This bracket holds the rear right arm of a folding drone between two frame plates, 24 mm below and 26 above the arm's plane; 150 are needed a year, for outdoor use. Measured outboard and aft from the arm's upright 5 mm pivot, which has its full diameter only from 16.3 below that plane to 17 above, M3 screws come through both plates at -34.5, -11 and -34.5, 9; the arm's root is 27.8 high over its bushes and swings from 50° aft of outboard to 90°, a 9 mm sprung lock pin with a 4 mm tail slides upright at -8.0, -9.6, and a fixed M4 stop screw at 3.1, 8.5 must enter the root's underside. Three 2.3 mm wires reach the arm at 1 forward and 3 below, the fuselage opening runs from 16.5 forward to 14.5 aft, and the rotor lifts 21 N at 220 mm from the pivot and twists with 0.5 N m.

The lift bends the hinge with 21 x 220 = 4.6 N m. The pivot's full diameter bears on 3 mm of the upper cheek and 2.3 mm of the lower, with centres 30.65 mm apart, so each takes 151 N: 13 MPa on the lower one's 5 x 2.3 mm bearing face, which is little for 7075-T6. I mill the bracket from 7075-T6 and anodise it.

The cheeks are 4.5 mm thick above and 4 mm below, with a 28 mm gap for the root. The jaw is open aft, where the arm swings; a 1.6 mm wall closes part of the front and joins the cheeks.

The upper cheek guides the lock pin. The lower one has a shallow 7 mm seat for its spring, a hole for its tail and the thread of the stop screw. The root is a channel with 4.5 mm flanges for the plate screws and a web, 2 mm thick next to the flanges and 4 mm behind the jaw, where a 10 mm hole pierces it for the wires and their grommet.

CAD program (FreeCAD, mm):

```python
"""Rear right fork, about its pivot on the arm's plane: outboard is -x and aft is +y. fork() draws the left one, with outboard +x, and the end of the program mirrors it."""

import math
import FreeCAD as App
import Part
from FreeCAD import Vector

ARM_Z = 110  # plane of the arm tubes
REAR_PIVOT, REAR_HEADING, REAR_FOLD = (76, 27), 50, 40  # it folds aft, along the bay, so that the folded aircraft stands on its feet
LEAD_IN = 0.3
FLOOR_Z = 86
ROOF_Z = 136
FRAME_SCREW_X = 41.5
FORK_GAP, FORK_TOP, FORK_BOTTOM, FORK_R = 14, 18.5, -18, 13  # heights from the arm plane
ROOT_X, ROOT_WEB, ROOT_RAIL, ROOT_SCREW_IN = (37.5, 54), 2, 4.5, 5
REAR_ROOT_Y = (-16, 14)
POCKET_R, CHANNEL_R = 5.2, 4
REAR_JAW_X, REAR_WALL = -20, (1.6, -2)  # the rear jaw opens aft; its front wall's thickness, and where that ends
RAIL_NOTCH = (9.5, 4.5)  # notch: depth, and land beside the screws
LEAD_HOLE_D, REAR_LEAD_AT = 10, (-1, -3)
PIVOT_D = 5
LOCK_R = 12.5
LOCK_D = 9
LOCK_TAIL = 4
LOCK_SEAT = (7, 0.8)
STOP_SCREW = (4, 8, 9)
LOCK_SEAT_Z = -FORK_GAP - LOCK_SEAT[1]


def polar(r, angle, centre=(0, 0)):
    return centre[0] + r * math.cos(math.radians(angle)), centre[1] + r * math.sin(math.radians(angle))


def outline(points):
    """A face through corners (x, y), or (x, y, radius) where the corner is rounded."""
    corners = []
    for a, p, b in zip([points[-1], *points], points, [*points[1:], points[0]]):
        at = Vector(p[0], p[1], 0)
        u = (Vector(a[0], a[1], 0) - at).normalize()
        w = (Vector(b[0], b[1], 0) - at).normalize()
        half, r = u.getAngle(w) / 2, sum(p[2:])
        if r:
            corners.append([at + u * (r / math.tan(half)), at + (u + w).normalize() * (r / math.sin(half) - r), at + w * (r / math.tan(half))])
        else:
            corners.append([at])
    edges = []
    for corner, following in zip(corners, [*corners[1:], corners[0]]):
        if len(corner) == 3:
            edges.append(Part.Arc(*corner).toShape())
        if (following[0] - corner[-1]).Length > 1e-6:
            edges.append(Part.LineSegment(corner[-1], following[0]).toShape())
    return Part.Face(Part.Wire(edges))


def rect(width, height, at=(0, 0), r=0):
    return outline([(at[0] + i * width / 2, at[1] + j * height / 2, r) for i, j in ((1, -1), (1, 1), (-1, 1), (-1, -1))])


def prism(face, start, end, axis="z"):
    """Extrudes a face between two places along an axis; it is drawn in (x, y) or (x, z)."""
    solid = face.extrude(Vector(0, 0, end - start))
    if axis == "y":
        solid.Placement = App.Placement(Vector(0, end, 0), App.Rotation(Vector(1, 0, 0), 90))
    else:
        solid.translate(Vector(0, 0, start))
    return solid


def rod(d, start, end, at=(0, 0)):
    return Part.makeCylinder(d / 2, end - start, Vector(at[0], at[1], start))


def lead_in(d, z, at=(0, 0)):
    """Chamfers the mouth of an upright bore that opens upward."""
    return Part.makeCone(d / 2 - LEAD_IN, d / 2 + LEAD_IN, 2 * LEAD_IN, Vector(at[0], at[1], z - 2 * LEAD_IN))


STOP_SCREW_AT = polar(STOP_SCREW[2], REAR_HEADING + REAR_FOLD / 2)
FORK_ROOT_Z = FLOOR_Z - ARM_Z, ROOF_Z - ARM_Z


def fork():
    x0, x1 = ROOT_X[0] - REAR_PIVOT[0], ROOT_X[1] - REAR_PIVOT[0]
    y0, y1 = REAR_ROOT_Y
    (z0, z1), lock, (notch, land) = FORK_ROOT_Z, polar(-LOCK_R, REAR_HEADING), RAIL_NOTCH
    cheek = [(FORK_R, y0, REAR_WALL[1] + 1 - y0), (FORK_R, y1, FORK_R)]
    part = prism(outline([(x0, y0), *cheek, (x0, y1)]), FORK_BOTTOM, FORK_TOP)
    part = part.fuse(Part.makeBox(x1 - x0, y1 - y0, z1 - z0, Vector(x0, y0, z0))).removeSplitter()

    cuts = [
        prism(outline([(x0 - 1, z0 + ROOT_RAIL), (x1 - ROOT_WEB, z0 + ROOT_RAIL, CHANNEL_R), (x1 - ROOT_WEB, z1 - ROOT_RAIL, CHANNEL_R), (x0 - 1, z1 - ROOT_RAIL)]), y0, y1, "y"),
        prism(rect(2 * notch, y1 - y0 - 2 * (ROOT_SCREW_IN + land), (x0, (y0 + y1) / 2), POCKET_R), z0, z1),
    ]
    for start, floor in ((REAR_JAW_X, y0 + REAR_WALL[0]), (REAR_WALL[1], y0)):
        cuts.append(prism(rect(60, 2 * FORK_GAP, (start + 30, 0), POCKET_R), floor, y1, "y"))
    cuts += [
        rod(STOP_SCREW[0], FORK_BOTTOM, -FORK_GAP, STOP_SCREW_AT),
        Part.makeCylinder(LEAD_HOLE_D / 2, x1 + 12 - x0, Vector(x0, *REAR_LEAD_AT), Vector(1, 0, 0)),
        rod(PIVOT_D, FORK_BOTTOM, FORK_TOP),
        rod(LOCK_D, FORK_GAP, FORK_TOP, lock),
        rod(LOCK_SEAT[0], LOCK_SEAT_Z, -FORK_GAP, lock),
        rod(LOCK_TAIL, FORK_BOTTOM, -FORK_GAP, lock),
        lead_in(PIVOT_D, FORK_TOP),
        lead_in(LOCK_D, FORK_TOP, lock),
    ]
    for y in (y0 + ROOT_SCREW_IN, y1 - ROOT_SCREW_IN):
        cuts.append(rod(3, z0, z1, (FRAME_SCREW_X - REAR_PIVOT[0], y)))
    for tool in cuts:
        part = part.cut(tool)
    return part.removeSplitter()


result = fork().mirror(Vector(0, 0, 0), Vector(1, 0, 0))
Part.show(result)
```
